A flat cover lies on top of an underwater crawler and shields its leads from knocks in the launch cage. X is across and Y forward, from the middle of the deck beneath.

- It rests on a deck of 144 x 204 mm. The lifting handle's base lies on top.
- Six M8 screws pass through at (±60, -11), (±60, 33) and (±58, 68), and an M6 at (0, 10). Each runs in a steel sleeve of 16 mm, cut to the cover's thickness, which takes the clamp load.
- Two deck screws at (±60, -96) must stay in reach.
- Cover at least 500 mm across at the front. Stay inside the floats below, whose flanks run from x 304 at y -48 to x 230 at y -212, and between y -195 and 105: from y 107 the lamps' clamps stand 3 mm above the deck's top, at x 100 to 119 on each side.
- Water must drain as the crawler is lifted out.
- Four places to tie 4 mm cord.
- Seawater; little weight in water. Six a year.

The cover carries no clamp load, so it can be soft, tough and light. Polyethylene doesn't corrode and, at 0.95 kg per litre, just floats. Routing it from 8 mm sheet needs no tool of its own.

It is 520 mm wide and 280 long. From y 20 backward it narrows to 380 mm, following the floats. The corners are rounded at 12 mm.

Seven holes of 16.5 mm leave 0.25 mm round the sleeves, so that the steel and not the plastic is clamped. Seven larger holes of 50 mm follow. The four outer ones lie beyond the deck and drain the water. Two of the three at the rear open onto the deck screws, and a third lies between them, with webs of 10 mm. Four 5 mm holes take the cord.

The part in build123d (millimetres):

```python
"""Bridge plate. Z = 0 is its upper face, 8 mm above the deck."""

from build123d import *

PLATE_T = 8
PLATE_REAR, PLATE_KNEE, PLATE_FRONT, PLATE_HALF, PLATE_REAR_HALF = -175, 20, 105, 260, 190
VENT_D, VENT_PITCH, VENT_X = 50, 60, 172
VENTS = [(k * VENT_PITCH, -85) for k in (-1, 0, 1)] + [(s * VENT_X, y) for s in (-1, 1) for y in (-115, 15)]
LASHING_D, LASHINGS = 5, [(s * x, y) for s in (-1, 1) for x, y in ((245, 90), (140, -90))]
HANDLE_Y = 11
HANDLE_HALF = 60
HANDLE_BOLT_OFF, PLATE_SLEEVE = 22, (9, 16)  # a bolt on each side of each leg, drawn down on a steel sleeve through the plate
HANDLE_BOLTS = [(s * x, y) for s in (-1, 1) for x, y in ((HANDLE_HALF, HANDLE_Y - HANDLE_BOLT_OFF), (HANDLE_HALF, HANDLE_Y + HANDLE_BOLT_OFF), (58, 68))]
BOSS_Y = 10
PLATE_SLEEVES, PLATE_SLEEVE_HOLE = [*HANDLE_BOLTS, (0, BOSS_Y)], PLATE_SLEEVE[1] + 0.5
DOWN = (Align.CENTER, Align.CENTER, Align.MAX)


def bore(d, depth, lead_in=0):
    """A flat-bottomed hole down from each current location."""
    Cylinder(d / 2, depth, align=DOWN, mode=Mode.SUBTRACT)
    if lead_in:
        Cone(d / 2, d / 2 + lead_in, lead_in, align=DOWN, mode=Mode.SUBTRACT)


half = [(PLATE_REAR_HALF, PLATE_REAR), (PLATE_HALF, PLATE_KNEE), (PLATE_HALF, PLATE_FRONT)]
with BuildPart() as plate:
    with BuildSketch() as plan:
        Polygon(*half, *[(-x, y) for x, y in half[::-1]], align=None)
        fillet(plan.vertices(), 12)
    extrude(amount=-PLATE_T)
    with Locations(*VENTS):
        bore(VENT_D, PLATE_T)
    with Locations(*LASHINGS):
        bore(LASHING_D, PLATE_T)
    with Locations(*PLATE_SLEEVES):
        bore(PLATE_SLEEVE_HOLE, PLATE_T)

result = plate.part
```
